The beam is the backbone of a narrow belt conveyor for bottles. Set zero at the drive pulley's centre, x along the belt.

Two 50 mm pulleys stand 1,920 apart, and the far one can move 9 toward zero when the belt is fitted. The belt is 90 wide and runs over and under the beam, with 50 between its two runs. The plates that hold the pulley bearings bolt to the beam's two sides and must be 100 apart. Supports hold the front side at x 138, 900 and 1,712, and the rear side at 1,245 and 1,645.

About fifteen brackets for rails, sensors and guides fix to both sides with M6 screws. Their places shift whenever the customer changes bottles. Someone will lean on it, say 200 N. Dry hall. 60 a year.

Brackets that shift decide this one. Drilled tube would need new holes for each bottle, so I use an extruded 6063-T6 profile with a T-slot along each side and saw it to length. The usual slot 8 ranges go in steps of 30 or 40 mm, so 100 by 48 is not a stock size and needs its own die. 60 beams a year take 111 m, about 300 kg, to be ordered in one run, with no machining beyond the two cuts.

The section is 100 wide, which sets the bearing plates apart directly, and 48 high, so each belt run clears it by 1 mm. The upper run is carried as soon as it sags; the lower one hangs free and relies on the belt's tension. The slots are 8.2 wide between 4.5 lips and 16 wide behind them, and take M6 slot nuts.

The length is 1,854, from x 29 to 1,883. That leaves 4 to the drive pulley and 12 to the far one, so 3 remain when it moves in.

The longest span is 812, between the supports at 900 and 1,712 on the front, and two rear supports stand inside it. Over the 762 front span, 200 N bends the two 2.5 mm flanges alone by about 0.1 mm.

CAD program (build123d, mm):

```python
"""Conveyor beam.

x = 0 is its sawn end, 29 from the drive pulley's centre; y runs from the front side to the rear, and z = 0 is at mid-height.
DRIVE_X and IDLER_X count from another zero, 85 along from the drive pulley's centre; only their distance matters here.
"""

from build123d import *

BEAM_W = 100
BEAM_H = 48
BELT_Y = BEAM_W / 2
DRIVE_X, IDLER_X, BEAM_SHORT, IDLER_SHORT = -85, 1835, 29, 37
SLOT, SLOT_LIP, SLOT_ROOM, SLOT_DEEP, PROFILE_WALL = 8.2, 4.5, 16, 12.2, 2.5  # T-slot 8


def outline(points, radius=0):
    with BuildSketch() as face:
        Polygon(*points, align=None)
        if radius:
            fillet(face.vertices(), radius)
    return face.sketch


def along_x(sketch, x0, x1, mode=Mode.ADD):
    """Extrudes a section drawn in y and z."""
    extrude(Plane.YZ.offset(x0) * sketch, amount=x1 - x0, dir=(1, 0, 0), mode=mode)


BEAM_L = IDLER_X - DRIVE_X - BEAM_SHORT - IDLER_SHORT


def beam_section():
    """Outline and hollows of the beam in y and z, with a T-slot in each side."""
    h, w, room, back = BEAM_H / 2, PROFILE_WALL, SLOT_ROOM / 2, SLOT_DEEP + PROFILE_WALL
    side = [(0, h), (0, SLOT / 2), (SLOT_LIP, SLOT / 2), (SLOT_LIP, room), (SLOT_DEEP, room), (SLOT_DEEP, -room), (SLOT_LIP, -room), (SLOT_LIP, -SLOT / 2), (0, -SLOT / 2), (0, -h)]
    hollow = [(w, room + w), (back, room + w), (back, -room - w), (w, -room - w), (w, w - h), (BELT_Y - w / 2, w - h), (BELT_Y - w / 2, h - w), (w, h - w)]
    return side + [(BEAM_W - y, -z) for y, z in side], [hollow, [(BEAM_W - y, -z) for y, z in hollow]]


outside, hollows = beam_section()
with BuildPart() as beam:
    along_x(outline(outside), 0, BEAM_L)
    for hollow in hollows:
        along_x(outline(hollow), 0, BEAM_L, Mode.SUBTRACT)

result = beam.part
```
